Each levelling foot of a 2 t welding cell stands on the concrete through this part, which holds the lower end of an upright M20 stud. With the stud as datum, two M12 floor anchors stand on one line, 70 mm to either side, and the stud's lower lock nut begins 32 mm above the floor and may come down 10 mm when the cell is levelled. In an emergency stop one foot presses down with about 13 kN or pulls up with about 4 kN; the workshop is dusty, the floor is sometimes wet, and 1,200 are needed a year.

The foot must hold down as well as stand, so the stud is threaded into the pad instead of resting on it.

- **Thickness:** 19.05 mm plate gives the M20 thread almost its own diameter in length, and still leaves 3 mm under the lock nut at its lowest.
- **Strength:** pulled up by 4 kN between anchors 140 mm apart, the pad bends with 4,000 × 140 / 4 = 140 N m. Across the threaded hole, 56 mm of width is left, and the stress is 41 MPa, low for S235. The 13 kN press bends it more: spread evenly over the pad's 190 mm, it gives 13,000 × 190 / 8 = 309 N m and 91 MPa, still under half of the 225 MPa at which S235 of this thickness yields.
- **Outline:** 76 × 190 mm leaves 25 mm from each anchor to the end, enough for its washer. 13 kN on that area is 0.9 MPa on the concrete.
- **Making:** the blank is laser-cut with 6 mm corners. Two 13.5 mm holes are drilled for the anchors and the centre is tapped through. Paint keeps off rust.

The part in build123d (millimetres):

```python
"""Foot pad."""

from build123d import *

PITCH = {3: 0.5, 4: 0.7, 5: 0.8, 6: 1, 8: 1.25, 10: 1.5, 12: 1.75, 16: 2, 20: 2.5}
CLEAR = {3: 3.4, 4: 4.5, 5: 5.5, 6: 6.6, 8: 9, 10: 11, 12: 13.5, 16: 18, 20: 22}  # ISO 273, medium; M16 has 0.5 more
THICK = 19.05


def face(way, x=0, y=0, z=0):
    """A work plane at a point, whose normal points out of the piece. Its u and v run along x, y on a z face, x, z on a y face and y, z on an x face; v is reversed on "-z" and "+y", u on "-x"."""
    normal, u = {"+z": ((0, 0, 1), (1, 0, 0)), "-z": ((0, 0, -1), (1, 0, 0)), "-y": ((0, -1, 0), (1, 0, 0)), "+y": ((0, 1, 0), (1, 0, 0)), "+x": ((1, 0, 0), (0, 1, 0)), "-x": ((-1, 0, 0), (0, -1, 0))}[way]
    return Plane((x, y, z), u, normal)


def corners(u, v, u0=0, v0=0):
    return [(u0 + a * u / 2, v0 + b * v / 2) for a, b in ((1, 1), (-1, 1), (-1, -1), (1, -1))]


def spun(profile, plane=Plane.XY):
    """A body of revolution about the plane's normal, from (radius, height) corners."""
    return Solid.revolve(Face(Wire.make_polygon([(r, 0, z) for r, z in profile])), 360, Axis.Z).moved(plane.location)


def rod(d, z0, z1, plane=Plane.XY, at=(0, 0)):
    return Solid.make_cylinder(d / 2, abs(z1 - z0), Plane(plane.from_local_coords((*at, min(z0, z1))), plane.x_dir, plane.z_dir))


def outline(points):
    """A face on XY through corners (u, v) or (u, v, radius)."""
    with BuildSketch() as sketch:
        Polygon(*[p[:2] for p in points], align=None)
        for p in points:
            if len(p) > 2 and p[2]:
                fillet(sketch.vertices().sort_by_distance((p[0], p[1], 0))[0], p[2])
    shape = sketch.face()
    return shape if shape.normal_at().Z > 0 else -shape


def rounded_box(u, v, r, u0=0, v0=0):
    return [(*p, r) for p in corners(u, v, u0, v0)]


def cut(solids):
    add(solids, mode=Mode.SUBTRACT)


def drilled(plane, points, d, depth, over=0):
    """Through holes; depth is the wall that they pass."""
    cut([rod(d, over, -depth, plane, p) for p in points])


def tapped(plane, points, m, depth, through=False):
    """Threads at their major diameter; a blind one has two pitches of tap drill under it."""
    core, end = round(m - PITCH[m] + 0.01, 1) / 2, -depth - 2 * PITCH[m]
    profile = [(0, 0), (m / 2, 0), (m / 2, -depth)] + ([(0, -depth)] if through else [(core, -depth), (core, end), (0, end - 0.6 * core)])
    cut([spun(profile, plane.shift_origin(plane.from_local_coords((*p, 0)))) for p in points])


def flat_face(shape):
    """A face on XY, from corners, a diameter or a face."""
    return shape if isinstance(shape, Face) else outline(shape) if isinstance(shape, list) else Face(Wire.make_circle(shape / 2))


def plate(points, thickness):
    """A flat blank on XY."""
    with BuildSketch() as sketch:
        add(flat_face(points))
    extrude(sketch.sketch, thickness, dir=(0, 0, 1))


with BuildPart() as pad:
    plate(rounded_box(76, 190, 6), THICK)
    drilled(face("+z", z=THICK), [(0, -70), (0, 70)], CLEAR[12], THICK)
    tapped(face("+z", z=THICK), [(0, 0)], 20, THICK, through=True)

result = pad.part
```
